One shaft, two jobs in a motorized construction toy; 200,000 a year.

Job A, upright under a gearmotor, measured from the motor's face:
- a blind cross socket ends 8.0 mm inside the motor;
- below the face, round 4.9 mm bearing holes lie at 0.1 to 7.9 mm and 32.1 to 39.9 mm;
- between them it turns a worm, 12.1 to 27.9 mm below the face, and carries a collar at each end of it;
- torque is 36 mN·m at 275 rpm, and 110 mN·m when stalled.

Job B, lying across the toy, measured from its middle:
- a pinion in the middle drives two small pulleys, whose outer faces are 23.9 mm out on each side;
- torque is under 10 mN·m.

All hubs have the system's cross hole: 4.76 mm over the tips, with slots 1.86 mm wide. Some grip on lands 4.67 to 4.64 mm apart. Children push the hubs on by hand. Dry indoor use.

Both jobs ask for the same length: 8.0 + 39.9 = 47.9 mm in the first and 47.8 mm in the second. The axle is 47.8 mm long.

The section is the system's cross, 4.7 mm over the tips with 1.8 mm arms. It keys every hub and still runs on its four tips in a round 4.9 mm hole. At the 110 mN·m stall, the twist stress is about T·t/J = 110 × 1.8/14.8 = 13 MPa, with J = (4.7 + 2.9) × 1.8³/3. Acetal's shear yield is near 38 MPa.

Acetal also slides well in plastic bearing holes and hardly swells in damp air, so only the hubs change the fit. Those that grip are nylon: their lands are moulded 4.64 mm apart and open to about 4.67 mm as the nylon takes up moisture, which still leaves 0.03 mm of grip. It is injection moulded lying down, parted along its length, which needs no draft from end to end and keeps the section constant. A 0.6 mm chamfer at each end finds the hole for a child's hand.

The model, in build123d:

```python
"""Axle 6, along z with its middle on the origin. In job A, +z is up and the motor's face lies at z = 16."""

from build123d import *

PITCH = 8
PLAY = 0.2  # between neighbouring pieces, and of a shaft in its hole
HOLE_D = 4.9
AXLE_D, AXLE_ARM, AXLE_POINT = HOLE_D - PLAY, 1.8, 0.6
CROSS_PLAY = 0.06  # of an axle's flanks and tips in a cross hole
CROSS_ARM, CROSS_D = AXLE_ARM + CROSS_PLAY, AXLE_D + CROSS_PLAY


def cross(arm=CROSS_ARM, across=CROSS_D):
    """The section of the hole for a cross axle, or of the axle."""
    with BuildSketch() as section:
        Rectangle(2 * across, arm)
        Rectangle(arm, 2 * across)
        Circle(across / 2, mode=Mode.INTERSECT)
    return section.sketch


modules = 6

length = modules * PITCH - PLAY
with BuildPart() as part:
    Cylinder(AXLE_D / 2, length)
    chamfer(part.edges().filter_by(GeomType.CIRCLE), AXLE_POINT)
    extrude(cross(AXLE_ARM, PITCH), length, both=True, mode=Mode.INTERSECT)

result = part.part
```
